- Holds the rear wall of a moulded instrument cover to a sheet-metal panel. There are two, 120 mm apart and 84 mm above the deck; 3,000 a year.
- Datum: the outer face of the cover at the screw's axis; distances run inward.
- The cover has a 4.5 mm clearance hole. Behind it, a nut fixed in the panel has an M4 thread from 3.8 to 6.7 mm. The space beyond is free.
- The joint is opened only for service, from behind, with a hand tool.
- Hoses and hands pass close behind the cover and must not catch on anything.
- Load: a 10 N press on the sloping touchscreen pushes the cover rearward with 10 x sin 22.2° = 3.8 N.
- Salt buffer can drip here, and the cover is wiped with 70% ethanol.

Nothing here calls for a special part, so this is a standard button-head screw, ISO 7380 M4 x 8. Such screws are cold headed and thread rolled in large numbers, and 3,000 a year would not pay for tools of our own. Stainless steel keeps salt buffer from rusting it.

The length follows from the nut. At 8 mm the screw fills the whole thread and stands out by 1.3 mm. A 6 mm screw would stop 0.7 mm short of the thread's end.

The head is 7.6 mm across, so it covers the 4.5 mm hole with 1.5 mm to spare all round and spreads its pressure on the plastic. It is low, 2.2 mm, and domed, so hoses and hands slide over it. A 2.5 mm hexagon socket takes the key from behind. The load of 3.8 N is negligible for an M4 thread.

The part in FreeCAD (millimetres):

```python
"""Console rear screw."""

import math
import FreeCAD as App
import Part
from FreeCAD import Vector


def turned(*outline):
    """A round piece from its half section: radius, height."""
    points = [Vector(r, 0, z) for r, z in outline]
    face = Part.Face(Part.makePolygon(points + points[:1]))
    return face.revolve(Vector(0, 0, 0), Vector(0, 0, 1), 360)


# ISO7380 M4x8
d, length = 4, 8
r, high, key = 0.95 * d, 0.55 * d, (d + 1) / 2
screw = turned((0, -length), (d / 2, -length), (d / 2, 0), (r, 0), (r, 0.15 * high), (0.8 * r, 0.65 * high), (0.45 * r, high), (0, high))

# Hexagon socket, key wide across its flats
corner_r = key / 2 / math.cos(math.radians(30))
corners = [Vector(corner_r * math.cos(math.radians(a)), corner_r * math.sin(math.radians(a)), high) for a in range(0, 360, 60)]
socket = Part.Face(Part.makePolygon(corners + corners[:1])).extrude(Vector(0, 0, -0.55 * high))

result = screw.cut(socket)
Part.show(result)
```
